A belt tensioner has a flat pulley on the end of a swinging arm, but the belt runs well above the arm. This piece holds the pulley at belt height. From the arm's top face, the belt's mid-plane is 51 mm up. The pulley turns on a fixed hub, 24 mm outside, 22 mm long and centred on that plane, and one M10 bolt clamps arm, piece and hub together. The belt pushes sideways on the pulley with up to 180 N. It works among dust and clippings under a cover. One per machine, 100 a year.

The distance left between arm and hub is 51 − 11 = 40 mm, and a plain sleeve of that length fills it. The bolt does the holding, and the sleeve only has to stay pressed flat.

The belt's push bends the joint at the arm by 180 N × 51 mm = 9 N m. A ring 25 mm outside and 11 mm inside keeps its whole face in contact up to 3.7 mm of offset. With about 25 kN in the bolt that is 93 N m, ten times the need. The 25 mm outside also gives the 24 mm hub a full seat.

The 11 mm bore lets the M10 bolt drop through. S235 tube is sawn to length with square ends, since a slanted cut would tilt the pulley and throw the belt. Zinc plating is far thinner than paint on the end faces, so the clamp hardly settles.

The part in FreeCAD (millimetres):

```python
"""Long jockey post."""

import FreeCAD as App
import Part
from FreeCAD import Vector

PLATE = 6  # frame, levers and links
HOUSING_Z = 170
HOUSING_L = 100
PULLEY_Z = HOUSING_Z + HOUSING_L
PULLEY_L = 52
GROOVE_AT = 15
BELT_ZS = (PULLEY_Z + GROOVE_AT, PULLEY_Z + PULLEY_L - GROOVE_AT)
JOCKEY_W = 20
JOCKEY_ARM_Z = 250
POST_D = 25
POST_BORE = 11
JOCKEY_POSTS = [z - JOCKEY_W / 2 - 1 - JOCKEY_ARM_Z - PLATE for z in BELT_ZS]
bore = POST_BORE
d = POST_D
long = JOCKEY_POSTS[1]

sleeve = Part.makeCylinder(d / 2, long)
sleeve = sleeve.cut(Part.makeCylinder(bore / 2, long))

result = sleeve
Part.show(result)
```
